- Moving bridge of one isolator pole: joins two spring forks at 63 A, up to 500 V; switched off load.
- Datum: the forks' contact line.
- Forks: centres 29 mm apart, 12 mm wide, set for a blade 2 mm thick; 30 N on each side. Their tips stand 4.4 mm above the datum, 5 mm apart.
- An insulating roof over the forks tops out 12 mm above the datum, with slots 3.6 mm wide.
- Held in a plastic carrier that is moulded round it: plastic begins 13 mm above the datum and ends at 25.5 mm. It must not pull out.
- Swings in and out about an axis 19 mm above the datum, 34 mm beyond the nearer fork's centre.
- 80,000 a year.

A flat U does the whole job: two prongs and a bridge, blanked from 2 mm copper without a bend. The prongs are 10 mm wide, so 63 A flows at 63 / 20 = 3.2 A/mm². The bridge is 10.5 mm high and carries slightly less per square millimetre.

The prongs reach 5 mm past the contact line, so the forks bear on full thickness. The bridge starts 13 mm above the line, clear of the roof, and lies in the plastic. Two 3 mm holes let the melt through and key the blade against the pull of the forks.

The tips must spread the forks without stalling, so both faces are ground to a 20° bevel, 0.6 mm deep. Both prongs lie in line and are ground in one pass per side. Outline corners have a 0.5 mm radius for the die. Tumbling removes the burr, and silver plating keeps the contact resistance low.

CAD program (CadQuery, mm):

```python
"""Blade, drawn flat: Y is height, and the forks' contact line lies at Y = 75. The swing axis is on the +X side."""

from math import radians, tan
import cadquery as cq

SUPPLY_X, LOAD_X = 134, 105
BLADE_T, PRONG, BLADE_Z, BLADE_KEY, BEVEL, BEVEL_ANGLE = 2, 10, (70, 88, 98.5), 3, 0.6, 20

BLADE = (LOAD_X - PRONG / 2, SUPPLY_X + PRONG / 2)
BLADE_OUTLINE = [(BLADE[0], BLADE_Z[2]), (BLADE[0], BLADE_Z[0]), (BLADE[0] + PRONG, BLADE_Z[0]), (BLADE[0] + PRONG, BLADE_Z[1]),
                 (BLADE[1] - PRONG, BLADE_Z[1]), (BLADE[1] - PRONG, BLADE_Z[0]), (BLADE[1], BLADE_Z[0]), (BLADE[1], BLADE_Z[2])]
BLADE_KEYS = [(x, BLADE_Z[2] - 5) for x in (LOAD_X, SUPPLY_X)]
DIE_R = 0.5  # corners of punched outlines


def make_blade():
    """A bridge with two bevelled prongs."""
    tip, run = BLADE_Z[0], BEVEL / tan(radians(BEVEL_ANGLE))
    blade = (
        cq.Workplane("XY")
        .polyline(BLADE_OUTLINE)
        .close()
        .extrude(BLADE_T)
        .edges("|Z")
        .fillet(DIE_R)
        .faces(">Z")
        .workplane(origin=(0, 0, 0))
        .pushPoints(BLADE_KEYS)
        .hole(BLADE_KEY)
    )
    for face, edge in ((0, BEVEL), (BLADE_T, BLADE_T - BEVEL)):
        bevel = (
            cq.Workplane("YZ", origin=(BLADE[0], 0, 0))
            .polyline([(tip, face), (tip + run, face), (tip, edge)])
            .close()
            .extrude(BLADE[1] - BLADE[0])
        )
        blade = blade.cut(bevel)
    return blade


result = make_blade()
```
